Design the front of a sealed camera pod for sewer inspection. It holds the window, the lights and two measuring lasers.

Origin: the lens axis on the front face; x sideways, y up, depth rearward.
- Pod: meets this part at 23 mm depth. Outline 45 x 54 mm, top and bottom crowned at R45, with R9 corners. Its mouth is 34 mm wide, crowned at R42.4, with R6 corners and 3 mm depth. M2 threads at (±20, 0).
- Window: glass, 32 x 2 mm, with a 28 mm clear view. Behind it a 24 mm camera lens reaches forward to 3.5 mm depth. The camera's body, 30 x 32 mm, begins at 23 mm depth. Its two ears lie in the pod's mouth from 24.5 mm depth, under 3.8 mm screw heads at (0, ±21.3) that reach forward to 22.5 mm.
- Eight LEDs on a flat 1 mm board, two per quadrant, at radius 20.4 and 53 and 68 degrees from x. They give off most of 6 W as heat.
- Clear covers, 2 mm thick, over the LEDs.
- Lasers: 4 mm across, at (0, ±21).
- Tight to 1 bar from either side; knocks and grit.
- 400 a year.

The LEDs' heat decides the material: the board is bonded flat behind a 5 mm front wall of 6061, which carries the heat to the outside. The part is milled from front and back.

The window drops into a 32.1 mm seat, 2.5 mm deep, so the glass lies 0.5 mm below the face and is spared from scrapes. Round it lie four lamp fields, 2 mm deep, whose covers finish flush. Behind each, one curved slot serves two LEDs. The lasers sit in 4.1 mm holes. Their 0.1 mm play over the 5 mm wall lets a beam lean 1.1 degrees, or 20 mm at 1 m, so the two are set parallel on a target as they are bonded in.

Adhesive alone holds and seals window, covers and lasers. At 1 bar from inside, the window's 28 mm opening gives 62 N on 188 mm² of ledge, or 0.33 MPa.

At the rear, a lip 1.2 mm high centres the bezel in the pod's mouth. A groove round the lip holds a 1 mm O-ring, so the faces meet metal to metal and the squeeze does not depend on screw torque.

Two M2 screws run the full depth, their heads sunk 4.4 mm. At 1 bar from inside, the pressure acts out to the groove's outer wall: about 1,800 mm² gives 180 N, or 90 N a screw.

Each screw's pocket is milled open to the side, 4.1 mm wide and 4.4 mm deep. A round pocket would leave only 0.45 mm of wall there and break through the front chamfer, so a knock could fold that wall on to the head. The 3.8 mm head lies 0.6 mm inside the bezel's side.

CAD program (CadQuery, mm):

```python
"""Bezel. It seats on the pod metal to metal, with an O-ring in a groove round its lip.

The program's origin lies on the lens axis, 37 mm behind the front face; x runs sideways, y rearward and z up.
"""

from math import cos, radians, sin
import cadquery as cq

CLEARANCE = {2: 2.2, 2.5: 2.7, 3: 3.4, 4: 4.5, 5: 5.5, 6: 6.6}
RUN = 0.05
FINE_GROOVE_DEEP = 0.78
POD_X = 22.5
POD_Z = 27
POD_CROWN_R = 45
POD_CORNER_R = 9
POD_FRONT = -14
POD_ROOM = (34, 39, 5.5)
MOUTH_WALL = 2.6
MOUTH_R = 6
LIP_T = 1
LIP_H = 1.2
BEZEL_GROOVE_W = 1.5
BEZEL_FRONT, BEZEL_WALL, BEZEL_SCREW_X, BEZEL_SCREW_SUNK = -37, 5, 20, 4.4
WINDOW_D, WINDOW_T, APERTURE_D, LAMP_R, LAMP_BAR, LAMP_T = 32, 2, 28, 17.3, 7, 2
LASER_D, LASER_Z, LED_R, LED_ANGLES, LED_SLOT = 4, 21, 20.4, (53, 68), 4.4
SIDES = (-1, 1)  # the two sides of the lens axis, across or up and down


def polar(r, angle):
    return r * cos(radians(angle)), r * sin(radians(angle))


def across(y):
    """The plane square to the lens axis at y, seen from the front; a negative extrusion goes rearward."""
    return cq.Workplane("XZ", origin=(0, y, 0))


def crowned(width, crown_r, corner_r):
    """Flat sides, and a crowned top and bottom."""
    return (
        cq.Sketch()
        .rect(width, 3 * POD_Z)
        .push([(0, POD_CROWN_R - POD_Z)])
        .circle(crown_r, mode="i")
        .reset()
        .push([(0, POD_Z - POD_CROWN_R)])
        .circle(crown_r, mode="i")
        .reset()
        .vertices()
        .fillet(corner_r)
        .reset()
    )


def pod_outline(inset=0.0):
    return crowned(2 * (POD_X - inset), POD_CROWN_R - inset, POD_CORNER_R - inset)


def pod_mouth(inset=0.0):
    """The outline on which pod and bezel meet: as wide as the pod's room, and crowned like its outside."""
    return crowned(POD_ROOM[0] - 2 * inset, POD_CROWN_R - MOUTH_WALL - inset, MOUTH_R - inset)


def lamp_outline():
    """One of the four lamp fields round the window."""
    return (
        pod_outline(1.6)
        .circle(LAMP_R, mode="s")
        .push([(LAMP_BAR / 2 + POD_Z / 2, LAMP_BAR / 2 + 1 + POD_Z / 2)])
        .rect(POD_Z, POD_Z, mode="i")
        .reset()
        .vertices()
        .filter(lambda v: min(v.Center().x, v.Center().y - 1) < LAMP_BAR / 2 + 0.01)
        .fillet(1.6)
        .reset()
    )


def lamp_opening():
    """The arc of two LEDs behind one lamp field."""
    start, middle, end = LED_ANGLES[0] - 3, sum(LED_ANGLES) / 2, LED_ANGLES[1] + 3
    inner, outer = LED_R - LED_SLOT / 2, LED_R + LED_SLOT / 2
    return (
        across(BEZEL_FRONT)
        .moveTo(*polar(inner, start))
        .threePointArc(polar(inner, middle), polar(inner, end))
        .tangentArcPoint(polar(outer, end), relative=False)
        .threePointArc(polar(outer, middle), polar(outer, start))
        .tangentArcPoint(polar(inner, start), relative=False)
        .close()
        .extrude(-BEZEL_WALL)
    )


back, face = POD_FRONT, across(BEZEL_FRONT)

bezel = face.placeSketch(pod_outline()).extrude(BEZEL_FRONT - back).faces("<Y").edges().chamfer(0.7)

# the O-ring's groove, and the lip standing in it
groove_floor = back - FINE_GROOVE_DEEP
bezel = bezel.cut(across(back).placeSketch(pod_mouth(RUN - BEZEL_GROOVE_W)).extrude(FINE_GROOVE_DEEP))
lip = across(groove_floor).placeSketch(pod_mouth(RUN)).extrude(-(FINE_GROOVE_DEEP + LIP_H))
bezel = bezel.union(lip.faces(">Y").edges().chamfer(0.3))

bezel = bezel.cut(
    across(BEZEL_FRONT + BEZEL_WALL).placeSketch(pod_mouth(LIP_T)).extrude(-(back + LIP_H - BEZEL_FRONT))
)

lamp_field = across(BEZEL_FRONT).placeSketch(lamp_outline()).extrude(-LAMP_T)
for lamp in (lamp_field, lamp_opening()):
    bezel = bezel.cut(lamp.mirror("YZ", union=True).mirror("XY", union=True))

# the window's seat, with its lead-in chamfer, and the aperture
seat_r, seat_y = (WINDOW_D + 0.1) / 2, BEZEL_FRONT + WINDOW_T + 0.5
window = (
    cq.Workplane("XY")
    .polyline(
        [
            (0, BEZEL_FRONT),
            (seat_r + 0.3, BEZEL_FRONT),
            (seat_r, BEZEL_FRONT + 0.3),
            (seat_r, seat_y),
            (APERTURE_D / 2, seat_y),
            (APERTURE_D / 2, BEZEL_FRONT + BEZEL_WALL),
            (0, BEZEL_FRONT + BEZEL_WALL),
        ]
    )
    .close()
    .revolve(360, (0, 0, 0), (0, 1, 0))
)
bezel = bezel.cut(window)

lasers = (
    across(BEZEL_FRONT)
    .pushPoints([(0, s * LASER_Z) for s in SIDES])
    .circle((LASER_D + 0.1) / 2)
    .extrude(-BEZEL_WALL)
)
bezel = bezel.cut(lasers)

# the pockets of the screws' heads are open to the side, where a wall would be too thin for knocks
pockets = (
    across(BEZEL_FRONT)
    .pushPoints([(s * POD_X, 0) for s in SIDES])
    .slot2D(2 * (POD_X - BEZEL_SCREW_X) + 4.1, 4.1)
    .extrude(-BEZEL_SCREW_SUNK)
)
screws = (
    across(BEZEL_FRONT)
    .pushPoints([(s * BEZEL_SCREW_X, 0) for s in SIDES])
    .circle(CLEARANCE[2] / 2)
    .extrude(BEZEL_FRONT - back)
)
bezel = bezel.cut(pockets).cut(screws)

result = bezel
```
